Three silicone-covered wires, each 1.3 mm thick, leave a servo's case through its end wall. Seal them there to IP67, and make sure that a pull on the lead doesn't reach the solder joints.

The port is a round-ended slot, 6.8 × 3.2 mm, through 3.85 mm of aluminium. Outside it opens into a shallow recess of 8.0 × 4.4 mm, also round-ended. The inside of the wall is flat, but the edge of a circuit board stands 1.4 mm from it. The wires are threaded first, and the part is then drawn into the port from the inside. Outside, the lead is bent and shaken as the vehicle drives. The wires may be bonded in with silicone.

The part has to stretch through a port and then seal it, so it is moulded in silicone, which also bonds well to the wires' covering.

The neck is 7.1 × 3.5 mm, 0.15 larger than the port on every side. The wall squeezes it, and it in turn closes on the wires. They pass through three 1.3 mm holes at 1.9 mm pitch, with 0.6 mm of rubber between them.

Inside, a flange overlaps the port by 1 mm all round and takes the pull. It is 1.2 mm thick and so stays clear of the board.

Outside, a sleeve 4.6 mm long supports the wires where they bend. It starts at 7.6 × 4 mm, which holds it in the recess, and tapers by 6° a side to about 6.6 × 3.0. That tip is smaller than the port and leads the boot through from inside. The holes are countersunk at the tip, so no sharp edge works on the wires.

The part in FreeCAD (millimetres):

```python
"""Lead boot. Stands on its seat at z = 0, the sleeve above, neck and flange below."""

import math

import FreeCAD as App
import Part
from FreeCAD import Vector

CASE_L = 40.5
GROOVE_DEPTH = 0.6
WALL_X = -15.8  # flat inside of the end wall, on which the boot's flange bears
BOOT_L = 4.6
BOOT_W = 7.6
BOOT_H = 4
BOOT_TAPER = 6
PORT_W, PORT_H, BOOT_SQUEEZE, FLANGE, FLANGE_T = 6.8, 3.2, 0.15, 1, 1.2
BOOT_X = -CASE_L / 2 + GROOVE_DEPTH
NECK_L = WALL_X - BOOT_X
CORE_D = 1.3
CORE_PITCH = 1.9
CORE_MOUTH = 1.6


def slot(w, h, z):
    r = h / 2
    c = w / 2 - r
    return Part.Wire([
        Part.LineSegment(Vector(-c, -r, z), Vector(c, -r, z)).toShape(),
        Part.Arc(Vector(c, -r, z), Vector(c + r, 0, z), Vector(c, r, z)).toShape(),
        Part.LineSegment(Vector(c, r, z), Vector(-c, r, z)).toShape(),
        Part.Arc(Vector(-c, r, z), Vector(-c - r, 0, z), Vector(-c, -r, z)).toShape(),
    ])


inset = BOOT_L * math.tan(math.radians(BOOT_TAPER))
sleeve = Part.makeLoft(
    [slot(BOOT_W, BOOT_H, 0), slot(BOOT_W - 2 * inset, BOOT_H - 2 * inset, BOOT_L)],
    True,
    True,
)
top_edges = [e for e in sleeve.Edges if e.CenterOfMass.z > BOOT_L - 0.01]
sleeve = sleeve.makeFillet(0.4, top_edges)

neck = Part.Face(slot(PORT_W + 2 * BOOT_SQUEEZE, PORT_H + 2 * BOOT_SQUEEZE, 0))
neck = neck.extrude(Vector(0, 0, -NECK_L))
flange = Part.Face(slot(PORT_W + 2 * FLANGE, PORT_H + 2 * FLANGE, -NECK_L))
flange = flange.extrude(Vector(0, 0, -FLANGE_T))
part = sleeve.fuse(neck).fuse(flange).removeSplitter()

bottom = -NECK_L - FLANGE_T
sink = CORE_MOUTH / 2 / math.tan(math.radians(60 / 2))
for x in (-CORE_PITCH, 0, CORE_PITCH):
    part = part.cut(Part.makeCylinder(CORE_D / 2, BOOT_L - bottom + 2, Vector(x, 0, bottom - 1)))
    part = part.cut(Part.makeCone(0, CORE_MOUTH / 2, sink, Vector(x, 0, BOOT_L - sink)))

result = part
Part.show(result)
```
